Pairs of identical drives are joined at right angles in a small robot's hips, ankles and upper arms. This part grips one drive by an edge and bolts to a bracket on the other; 60 are needed a year.

Datum: the middle of the four flange screws; z points out of the drive. Sizes in mm.

- The drive has two flanges with outer faces 29.5 apart. Each has two M2.5 nuts, 17 apart, at z 0. The flange edges are square and end at z 2.8.
- Between the flanges, 21.5 is free down to z −2.5. Below that level the case is 35.5 thick, wider than over the flanges.
- The bracket has a flat face with four M2 threads on a 12 square and a spigot 7.92 across, 1.5 high.
- The drive twists the joint about its shaft, square to the flanges, with up to 2.8 N m.
- The drives should sit close together.

The square flange edges rule out folded sheet: a bend's inside radius would foul them. So the part is a small channel milled from 6061-T6, 25 mm long, with the cutter running straight through to leave sharp inside corners.

It is 29.7 mm wide inside, 0.1 mm clear of each flange, and its floor is at z 3, 0.2 mm beyond their edges. The cheeks end at z −2.3, just before the case widens. A 2.4 mm web keeps the drives close.

The twist goes through screws 17 mm apart: 2,800 / 17 = 165 N, or 82 N on each cheek. On a 2.5 mm screw in a 1.5 mm cheek that is 22 MPa of bearing pressure.

An 8 mm bore takes the spigot, which centres the joint, with a 0.4 mm countersink to lead it in. The four M2 screws go in from the drive's side, their heads in the free space between the flanges, so the frame is bolted to the bracket before its drive goes in.

The model, in build123d:

```python
"""Side frame."""

from build123d import *

M2_HOLE = 2.2
M25_HOLE = 2.7
FLANGE_Z = 14.75
HOLE_PITCH = 17
FRAME_L, FRAME_WEB, FRAME_CHEEK, FRAME_BEVEL = 25, 2.4, 1.5, 1
FRAME_IN = FLANGE_Z + 0.1
FRAME_OUT = FRAME_IN + FRAME_CHEEK
FRAME_FOOT, FRAME_SEAT = -2.3, 3  # from the line of the flange screws
FRAME_TOP = FRAME_SEAT + FRAME_WEB
FRAME_SCREWS = 12  # square of four M2 between side frame and bracket
SPIGOT_D = 8
EDGE_BREAK = 0.4
X = Vector(1, 0, 0)
SIDES = (1, -1)


def contour(corners, r=0, mode=Mode.ADD):
    """A polygon; a corner (x, y, radius) has its own radius, the others have r."""
    with BuildSketch(mode=Mode.PRIVATE) as shape:
        Polygon(*[c[:2] for c in corners], align=None)
        for x, y, radius in [(*c, r)[:3] for c in corners]:
            if radius:
                fillet(shape.vertices().sort_by_distance((x, y))[0], radius)
    add(shape.sketch, mode=mode)


def both_sides(half):
    """The corners of an outline that is symmetric about x = 0."""
    return [*half, *[(-x, *rest) for x, *rest in reversed(half)]]


def across_x(x):
    """Sketch plane (y, z) at x."""
    return Plane.YZ.offset(x)


FRAME_HOLES = [(x * FRAME_SCREWS / 2, y * FRAME_SCREWS / 2) for x in SIDES for y in SIDES]


def channel(nose, top):
    """A U that straddles a servo's two flanges. Origin amid its four screws, web at +z."""
    with BuildSketch(across_x(-FRAME_L / 2), mode=Mode.PRIVATE) as section:
        contour(both_sides([(FRAME_IN, top - FRAME_WEB), (FRAME_IN, FRAME_FOOT), (FRAME_OUT, FRAME_FOOT),
                            (FRAME_OUT, top - FRAME_BEVEL), (FRAME_OUT - FRAME_BEVEL, top)]))
    extrude(section.sketch, FRAME_L / 2 + nose, dir=X)
    with Locations(*[(s * HOLE_PITCH / 2, 0, 0) for s in SIDES]):
        Cylinder(M25_HOLE / 2, 2 * FRAME_OUT, rotation=(90, 0, 0), mode=Mode.SUBTRACT)


with BuildPart() as frame:
    channel(FRAME_L / 2, FRAME_TOP)
    with Locations(Plane.XY.offset(FRAME_TOP)):
        CounterSinkHole(SPIGOT_D / 2, SPIGOT_D / 2 + EDGE_BREAK, counter_sink_angle=90)
        with Locations(*FRAME_HOLES):
            Hole(M2_HOLE / 2)

result = frame.part
```
